Under a drone's winch box hangs a latch that carries 15 kg in flight, three times that in a hard landing, and this part holds it. The datum is the tether's axis at the box's underside, z down. The winch has four M4 threads, open downward, at (±69, ±38). The latch is 114.1 mm wide in x and takes two M4 screws on each side, at y = ±24, z = 14. Below it a funnel seats at z = 113, with a 32 mm neck and four M3 screws on a 60 mm circle. On the right go a servo (body 40.4 x 20 mm, M4 screws at y = −34.9 and 14.7, z = 72 ± 5). On the left go a camera (M3 at y = ±8, z = 76), a 14 mm cable ring at z = 41, and access for 4 mm pins at y = ±8.5, z = 25. It dips in sea water. Twenty a year.

All the neighbours lie on five flat faces, so one bent strip reaches them: two flanges, two walls and a floor. It is laser cut from 1.9 mm 5052-H32, which bends well and resists sea water, then tumbled and anodised.

The strip is 92 mm wide. Its walls stand 114.2 mm apart inside, so the latch slides in with 0.1 mm to spare and ties them together.

In a hard landing each flange carries about 220 N, some 11 mm from its wall. Over 92 mm of 1.9 mm sheet that bends it to about 44 MPa, well below yield. Each latch screw bears on the wall with 110 N, or about 15 MPa.

The floor's hole is 32.3 mm, so the funnel's neck takes side loads before its screws do. The servo's body passes through a 41 x 20.6 mm window. Pins go in through 6 mm holes.

The part in build123d (millimetres):

```python
"""Dock bracket. A top hat bent from one strip.

Here z runs up, and the box's underside is at z = 401, so the brief's z is 401 less the z here. The right side is +x.
"""

import math
from build123d import *

CLEAR = {3: 3.4, 4: 4.5, 5: 5.5, 6: 6.6, 8: 9, 10: 11}  # ISO 273 medium
BEAM_Z = 375
RAIL_SADDLE_H = 26
PIN_D = 4
BOX_Z = BEAM_Z + RAIL_SADDLE_H
CHEEK_X = 65
CHEEK_T = 7.94
CHEEK_MID = CHEEK_X + CHEEK_T / 2
DOCK_BOLTS = (-38, 38)
GROMMET_HOLE = 14
DOCK_Z, DOCK_X, DOCK_FLANGE, DOCK_W, DOCK_T = 288, 59, 79, 92, 1.9
FUNNEL_NECK = 32
FUNNEL_BOLT = 30
LATCH_BOLTS = [(-24, 387), (24, 387)]
PAWL_PIVOT = (8.5, 376)
PAWL_PIN = (22.5, 329)
SERVO_HOLES = [(y, z) for y in (-34.85, 14.65) for z in (-5, 5)]
SERVO_WINDOW = (-30.6, 10.4, 20.6)
CAMERA_Z, CAMERA_BOLT = 325, 8
CUT, UP = Mode.SUBTRACT, (Align.CENTER, Align.CENTER, Align.MIN)


def facing(point, way, x_way=None):
    """A place at the point whose z runs that way."""
    return Plane(origin=point, z_dir=way, x_dir=x_way).location


def ring_of(count, radius, first=0, at=(0, 0)):
    return [(at[0] + radius * math.cos(math.radians(a := first + 360 * k / count)), at[1] + radius * math.sin(math.radians(a))) for k in range(count)]


def rod(d, start, end, mode=Mode.ADD):
    way = Vector(end) - Vector(start)
    with Locations(facing(start, way)):
        Cylinder(d / 2, way.length, align=UP, mode=mode)


def hole(d, start, end):
    rod(d, start, end, CUT)


def holes(d, spots, low, high):
    with Locations(*[(*spot, low) for spot in spots]):
        Cylinder(d / 2, high - low, align=UP, mode=CUT)


def block(xs, ys, zs, mode=Mode.ADD):
    with Locations(tuple(sum(pair) / 2 for pair in (xs, ys, zs))):
        Box(*(abs(b - a) for a, b in (xs, ys, zs)), mode=mode)


FUNNEL_SCREWS = ring_of(4, FUNNEL_BOLT, 45)
SERVO_SCREWS = [(y, PAWL_PIN[1] + z) for y, z in SERVO_HOLES]
CAMERA_SCREWS = [(way * CAMERA_BOLT, CAMERA_Z) for way in (-1, 1)]
DOCK_WAY, PIN_WAYS, PIN_WAY_D = (0, 360), [(way * PAWL_PIVOT[0], PAWL_PIVOT[1]) for way in (-1, 1)], PIN_D + 2

mid, floor, top = DOCK_X - DOCK_T / 2, DOCK_Z + DOCK_T / 2, BOX_Z - DOCK_T / 2
with BuildPart() as bracket:
    with BuildSketch(Plane.XZ):
        with BuildLine():
            FilletPolyline((-DOCK_FLANGE, top), (-mid, top), (-mid, floor), (mid, floor), (mid, top), (DOCK_FLANGE, top), radius=1.5 * DOCK_T)
            offset(amount=DOCK_T / 2, side=Side.BOTH)
        make_face()
        Rectangle(2 * DOCK_FLANGE, 3 * BOX_Z, mode=Mode.INTERSECT)
    extrude(amount=DOCK_W / 2, both=True)
    holes(CLEAR[4], [(way * CHEEK_MID, y) for way in (-1, 1) for y in DOCK_BOLTS], BOX_Z - DOCK_T, BOX_Z)
    holes(FUNNEL_NECK + 0.3, [(0, 0)], DOCK_Z, DOCK_Z + DOCK_T)
    holes(CLEAR[3], FUNNEL_SCREWS, DOCK_Z, DOCK_Z + DOCK_T)
    for y, z in LATCH_BOLTS:
        hole(CLEAR[4], (-DOCK_X, y, z), (DOCK_X, y, z))
    for y, z in SERVO_SCREWS:
        hole(CLEAR[4], (0, y, z), (DOCK_X, y, z))
    for y, z in CAMERA_SCREWS:
        hole(CLEAR[3], (-DOCK_X, y, z), (0, y, z))
    for y, z in PIN_WAYS:
        hole(PIN_WAY_D, (-DOCK_X, y, z), (0, y, z))
    hole(GROMMET_HOLE, (-DOCK_X, *DOCK_WAY), (0, *DOCK_WAY))
    block((0, DOCK_X), SERVO_WINDOW[:2], (PAWL_PIN[1] - SERVO_WINDOW[2] / 2, PAWL_PIN[1] + SERVO_WINDOW[2] / 2), CUT)

result = bracket.part
```
